- Holds a knee brace's shank plate to the outer side of the wearer's right lower leg and passes the knee's torque to it: 14 N m each stride, 20 N m at most.
- Datum: knee axis; x forward, y up, z outward from the plate's back face.
- Plate: three M4 screws come in at x = 6, y = -76, -143 and -192.
- Knee: the hinge's lower bar, 20 mm wide about x = 0, reaches down to y = -57 and stands 2 mm behind the plate's back face. Sitting bends the knee by 90 degrees, and the cuff must not meet the thigh's cuff before that.
- Leg: a cone about an axis along y through x = 0, z = -74; radius 64 mm at y = -60 and 59 mm at y = -200.
- A 3 mm felt liner lies against the leg from y = -208 to -102.
- Two straps of 30 × 1.5 mm webbing close round the leg at y = -126 and -180. Each loads its anchor with up to 300 N.
- Put on from the side. Worn against clothing, with sweat.
- Light weight matters, because the leg swings it.
- Two a year.

A shell over the outer half of the leg can be put on from the side, and the straps close the rest. The leg's cone, the anchors and the windows come in one PA12 print, standing upright.

The shell covers 184 degrees. Its bore is off centre: 2.3 mm of wall beside the plate and 3.3 at the edges, where the straps pull. The thin part is bent most, so above and below the liner a band thickens the wall on the inside.

A rail 24 mm wide makes the flat seat at z = 0 and takes M4 inserts. It is hollow between the screws, and five windows lighten the shell.

Each strap end has a bar between two ears, 15 mm deep along the pull and 4.3 mm thick. Over the 32.4 mm slot, 300 N make 300 × 32.4 / 8 = 1,215 N mm. On the rounded section's 135 mm³ that is about 9 MPa. The slot's corners are filleted to 1.2 mm.

The part in build123d (millimetres):

```python
"""Right shank cuff."""

import math
from collections import namedtuple
from functools import cache
from build123d import *

INSERT_LENGTH = {3: 4, 4: 8}
WEBBING = 1.5
Limb = namedtuple("Limb", "x z y r slope")
THIGH = Limb(12, -72, 90, 72, 0.135)
SHANK = Limb(0, -75, -60, 70, 0.035)
CUFF_T = 2.5
CUFF_FROM = -84
CUFF_TO = 100
SHANK_BORE = Limb(0, -74, -60, 66.7, 0.035)  # off centre: 2.3 beside the rail and 3.3 at the edges, under the straps' loops
SHANK_BAND = Limb(-3, -83, -60, 74, 0.035)  # above and below the liner this flatter bore leaves a band, 4.5 thick at the rail's front, that runs out both ways
SHANK_TOP, SHANK_BOTTOM, SHANK_CORNER = (-59, 0, 0), (-238, -0.11, -0.33), (-43, 0.45, 0.4)
SHANK_WINDOWS = [[(-56, -124), (-70, -136), (-70, -184), (-31, -159)], [(-58, -195), (-32, -172), (-25, -203)], [(-50, -114), (-29, -110), (-29, -145)],
                 [(50, -104), (72, -110), (72, -146), (34, -130)], [(34, -146), (72, -166), (68, -192), (38, -196)]]
SHANK_LINER = (-208, -102)
WINDOW_R = 3.5
RAIL_X, RAIL_W, RAIL_SCREWS = 6, 24, (-76, -143, -192)
RAIL_HOLLOW, RAIL_BOSS = 9, 7  # between its screws the rail is hollow down to the wall: the width, and what stays each side of a screw
STRAP_HOOK_R = 2.2
STRAP_FLAT = 13
STRAP_BAR = (15, 4.3)
STRAP_SLOT_H, STRAP_GAP, STRAP_FILLET = 32.4, 3.5, 1.2
STRAP_EAR, STRAP_EAR_ROOT = 5, (6, 4, 10)  # each bar lies between two ears; their roots' depth, and the degrees that these reach inside and outside
LEG_STRAPS = {"Upper thigh strap": (THIGH, 183, -5, -2.5, 112, 266), "Lower thigh strap": (THIGH, 121, -5, -2.5, 113, 265),
              "Upper shank strap": (SHANK, -126, 0, -7, 116, 260), "Lower shank strap": (SHANK, -180, 0, -7, 117, 259)}
DOWN = (Align.CENTER, Align.CENTER, Align.MAX)
X, Y, Z = Vector(1, 0, 0), Vector(0, 1, 0), Vector(0, 0, 1)


def polar(r, angle):
    return r * math.cos(math.radians(angle)), r * math.sin(math.radians(angle))


def at(point, axis=Z, side=1, x_dir=None):
    """A place with its z along axis; side -1 mirrors it to the left."""
    flip = lambda v: Vector(side * Vector(v).X, Vector(v).Y, Vector(v).Z)
    return Location(Plane(flip(point), x_dir=flip(x_dir), z_dir=flip(axis)) if x_dir else Plane(flip(point), z_dir=flip(axis)))


def outline(points, plane=Plane.XY, radius=0):
    with BuildSketch(plane) as sketch:
        with BuildLine():
            Polyline(*points, close=True)
        make_face()
        if radius:
            fillet(sketch.vertices(), radius)
    return sketch.sketch


def block(xs, ys, zs, mode=Mode.ADD):
    with Locations(tuple(sum(span) / 2 for span in (xs, ys, zs))):
        Box(*(abs(b - a) for a, b in (xs, ys, zs)), mode=mode)


def hole(point, d, depth, axis=Z):
    """A hole from point into the work; axis points out of its mouth."""
    with Locations(at(point, axis)):
        Cylinder(d / 2, depth, align=DOWN, mode=Mode.SUBTRACT)


def insert_hole(point, d, axis=Z, depth=None):
    hole(point, d + 1, depth or INSERT_LENGTH[d] + 3, axis)


def cuff_r(cone, y):
    return cone.r + cone.slope * (y - cone.y)


def on_cuff(cone, angle, y, beyond=0):
    z, x = polar(cuff_r(cone, y) + beyond, angle)
    return Vector(cone.x + x, y, cone.z + z)


def limb_room(cone, beyond, ys=(-260, 290)):
    """The cone that a cuff lies on, as a solid."""
    with BuildPart() as room:
        revolve(outline([(cone.x, ys[0]), *((cone.x + cuff_r(cone, y) + beyond, y) for y in ys), (cone.x, ys[1])], Plane.XY.offset(cone.z)), Axis((cone.x, 0, cone.z), Y))
    return room.part


def cuff_shell(cone, ys, depths=(0, 3 * CUFF_T), angles=(CUFF_FROM, CUFF_TO)):
    """The wall, by default with stock on its inside, which the limb's room takes off together with the inner part of the rail's block."""
    outward = on_cuff(cone, angles[0], 0) - Vector(cone.x, 0, cone.z)
    wall = [(cuff_r(cone, y) - t, y) for y, t in zip((*ys, *ys[::-1]), (depths[0], depths[0], depths[1], depths[1]))]
    revolve(outline(wall, Plane((cone.x, 0, cone.z), x_dir=outward, z_dir=outward.cross(Y))), Axis((cone.x, 0, cone.z), Y), angles[1] - angles[0])


def trim(edge, keep):
    split(bisect_by=Plane((0, edge[0], 0), z_dir=(-edge[1], 1, -edge[2])), keep=keep)


def cuff_windows(cone, windows):
    for corners in windows:
        middle = sum(angle for angle, _ in corners) / len(corners)
        z, x = polar(1, middle)
        plane = Plane((cone.x, 0, cone.z), x_dir=(z, 0, -x), z_dir=(x, 0, z))
        extrude(outline([(polar(cuff_r(cone, y), angle - middle)[1], y) for angle, y in corners], plane, WINDOW_R), 120, dir=plane.z_dir, mode=Mode.SUBTRACT)


def strap_loop(cone, y, bar, edge, way):
    """A lug on the cuff's edge. Its slot leaves a bar between two ears, and every corner in the slot is filleted.

    bar is the plane through the bar's middle, with x along the strap's pull and y outward; way leads from the edge into the wall."""
    (deep, thick), (root, inside, outside), half = STRAP_BAR, STRAP_EAR_ROOT, STRAP_SLOT_H / 2
    end, side = deep / 2 + WEBBING, thick / 2 + WEBBING
    sections = []
    for dy in (-half - STRAP_EAR, half + STRAP_EAR):
        wall = [on_cuff(cone, edge + way * along, y + dy, -depth) for along, depth in ((0, root), (inside, CUFF_T - 0.5), (outside, 1.5))]
        ear = [bar.from_local_coords(p) for p in ((-end, side), (end - 2, side), (end, side - 2), (end, 2 - side), (end - 2, -side))]
        sections.append(outline([(p.X, p.Z) for p in wall + ear], Plane.XZ.offset(-y - dy)))
    lip = bar.to_local_coords(on_cuff(cone, edge, y + half))
    lip = (min(lip.X, -deep / 2 - STRAP_GAP) if lip.Y > -side else lip.X, lip.Y)
    with BuildPart() as slot:
        with BuildSketch(bar):
            add(outline([lip, (lip[0], -40), (40, -40), (40, 40), (-50, 40), (-50, lip[1])], radius=STRAP_FILLET))
            SlotOverall(deep, thick, mode=Mode.SUBTRACT)
        extrude(amount=half, both=True)
        fillet(slot.faces().filter_by(Axis.Y).edges(), STRAP_FILLET)
    with BuildPart() as lug:
        loft(sections, ruled=True)
        add(slot.part, mode=Mode.SUBTRACT)
    return lug.part


def strap_loops(cone):
    """One at each edge of the cuff, for each of its straps."""
    for _, y, shift, beyond, start, end in (s for s in LEG_STRAPS.values() if s[0] == cone):
        for angle, way, edge in ((start, -1, CUFF_TO), (end, 1, CUFF_FROM)):
            z, x = polar(1, angle)
            out, away = Vector(x, 0, z), Vector(z, 0, -x) * -way
            middle = on_cuff(cone, angle, y, beyond + WEBBING + STRAP_HOOK_R) + X * shift - away * (STRAP_FLAT - (STRAP_BAR[0] - STRAP_BAR[1]) / 2)
            add(strap_loop(cone, y, Plane(middle, x_dir=away, z_dir=away.cross(out)), edge, way))


@cache
def make_right_shank_cuff():
    with BuildPart() as cuff:
        cuff_shell(SHANK, (-250, -50))
        block((RAIL_X - RAIL_W / 2, RAIL_X + RAIL_W / 2), (-250, -50), (-16, 0))
        for way in (-1, 1):  # grooves along the rail
            block((RAIL_X + way * 6.5, RAIL_X + way * 9.5), (-250, -50), (-3, 0), Mode.SUBTRACT)
        for upper, lower in zip(RAIL_SCREWS, RAIL_SCREWS[1:]):
            floor = [(y, on_cuff(SHANK, 0, y).Z) for y in (upper - RAIL_BOSS, lower + RAIL_BOSS)]
            hollow = outline([*floor, (floor[1][0], 0), (floor[0][0], 0)], Plane.YZ.offset(RAIL_X))
            extrude(hollow, RAIL_HOLLOW / 2, both=True, mode=Mode.SUBTRACT)
        trim(SHANK_TOP, Keep.BOTTOM)
        trim(SHANK_CORNER, Keep.BOTTOM)
        trim(SHANK_BOTTOM, Keep.TOP)
        cuff_windows(SHANK, SHANK_WINDOWS)
        add(limb_room(SHANK_BORE, 0) & limb_room(SHANK_BAND, 0), mode=Mode.SUBTRACT)
        add(limb_room(SHANK_BORE, 0, (SHANK_LINER[0] - 0.5, SHANK_LINER[1] + 0.5)), mode=Mode.SUBTRACT)
        strap_loops(SHANK)
        for y in RAIL_SCREWS:
            insert_hole((RAIL_X, y, 0), 4, depth=16)
    return cuff.part


result = make_right_shank_cuff()
```
